The boom of a stump grinder is a welded box, 110 mm wide, that swings ±30° on an upright pin and carries the cutter at its end. You have its side plate, which is also the side of the cutter's guard.

Datum: the pin's axis; x forward, z up, in mm. The cutter's axis is at (613, −135), in a housing with a 150 mm spigot. Tooth tips run at 183 mm radius, and teeth are changed from the front. The disc, 300 mm across, has twelve 36 mm gullets centred on its rim. The box's top and bottom plates, 8 mm thick, have outer faces at z 121 and 29. A chip apron, 196 long, is welded on at (404, −81), falling 23° forwards. A fixed face stands 72 mm behind the pin. Two swing cylinders hold the box by posts 260 mm in front of the pin.

Loads at the cutter: 2,500 N up, 1,600 N sideways. The disc must be lockable for service. 300 a year.

Boom and guard cheek are one laser-cut blank of 6 mm S355, so the side has no seam between boom and guard.

The boom part is 100 mm deep and stands 4 mm past the top and bottom plates, a ledge for the fillet welds. At the pin the box sees 1.53 kNm upwards, about 20 MPa. Sideways the pin turns freely, and the moment is largest at the cylinders' posts: 1,600 N × 353 mm = 0.56 kNm, about 7 MPa.

The guard part has a 213 mm radius, 30 mm outside the teeth. At the front it is cut back to 105 mm round the cutter's axis, so teeth and holders come out forwards. The housing's hole is 150.4 mm.

The rear edge is 50 mm behind the pin. With the box's half width of 55 mm, its corner would touch the fixed face only at 33° of swing. The lower edge follows the apron. A 26 mm hole, 140 mm from the cutter's axis, takes a 16 mm bar, which locks the disc by a gullet. A bar that fills the hole would hit the gullet's floor, at 132 mm radius.

The part in CadQuery (millimetres):

```python
"""Boom side, drawn about its own middle plane: y = 0 here lies 52 mm to the side of the pin's axis."""

import math
import cadquery as cq

WELD_PLAY = 0.4  # of a cut hole round what is welded into it
FACE_U = 398
KING_U, SWING = 470, 30
BOOM_LOW, BOOM_TOP, BOOM_Y, BOOM_T, DECK_T, RECESS = 25, 125, 55, 6, 8, 4
DISC = (613, -135)
HOOD_R = 213
RIM_FROM = 48
NOSE = 49
CHEEK_R = 105
HOUSING_SPIGOT = 150
APRON = (404, -81)
APRON_SLOPE = 23
APRON_L = 196


def polar(r, angle, centre=(0, 0)):
    return centre[0] + r * math.cos(math.radians(angle)), centre[1] + r * math.sin(math.radians(angle))


def round_corner(plate, x, z, r):
    corner = cq.selectors.NearestToPointSelector((x, 0, z))
    return plate.edges("|Y").edges(corner).fillet(r)


def outline(*points):
    """A polygonal plate; a third number rounds that corner."""
    plate = cq.Workplane("XZ").polyline([p[:2] for p in points]).close().extrude(BOOM_T / 2, both=True)
    for x, z, r in (p for p in points if len(p) > 2):
        plate = round_corner(plate, x, z, r)
    return plate


def nose_corner(offset, w):
    """Where the sloping nose, offset from the disc's centre, reaches the height w."""
    slope = math.radians(NOSE)
    return DISC[0] - (w - DISC[1]) / math.tan(slope) + offset / math.sin(slope), w


APRON_PLANE = cq.Plane(
    origin=(APRON[0], 0, APRON[1]),
    xDir=(math.cos(math.radians(APRON_SLOPE)), 0, -math.sin(math.radians(APRON_SLOPE))),
    normal=(math.sin(math.radians(APRON_SLOPE)), 0, math.cos(math.radians(APRON_SLOPE))),
)

stop = math.radians(SWING + 3)  # the rear corners stay clear of the face plate
heel, edge = -(KING_U - FACE_U - BOOM_Y * math.sin(stop)) / math.cos(stop), DECK_T / 2 + RECESS
apron = [
    APRON_PLANE.toWorldCoords((x, 0, z))
    for x, z in ((-APRON_L / 2, 0), (-APRON_L / 2, -40), (APRON_L / 2, -40))
]
start = 180 - NOSE - math.degrees(math.asin(edge / HOOD_R))

boom = outline(
    (heel, BOOM_TOP),
    (heel, BOOM_LOW),
    (282, BOOM_LOW, 60),
    *[(p.x, p.z) for p in apron],
    DISC,
    polar(HOOD_R, start, DISC),
    (*nose_corner(edge, BOOM_TOP), 20),
)

hood = (
    cq.Workplane("XZ")
    .moveTo(*polar(HOOD_R, start, DISC))
    .threePointArc(polar(HOOD_R, 90, DISC), polar(HOOD_R, RIM_FROM, DISC))
    .lineTo(*polar(150, 53, DISC))
    .lineTo(*polar(CHEEK_R, 38, DISC))
    .lineTo(*DISC)
    .close()
    .extrude(BOOM_T / 2, both=True)
)
hood = round_corner(hood, *polar(150, 53, DISC), 40)

web = outline((apron[2].x, apron[2].z), polar(CHEEK_R, 225, DISC), DISC)
cheek = cq.Workplane("XZ").moveTo(*DISC).circle(CHEEK_R).extrude(BOOM_T / 2, both=True)

spigot_hole = cq.Workplane("XZ").moveTo(*DISC).circle((HOUSING_SPIGOT + WELD_PLAY) / 2).extrude(BOOM_T, both=True)
# a bar goes in here to hold the disc
bar_hole = cq.Workplane("XZ").moveTo(*polar(140, 95, DISC)).circle(26 / 2).extrude(BOOM_T, both=True)

result = boom.union(hood).union(web).union(cheek).cut(spigot_hole).cut(bar_hole)
```
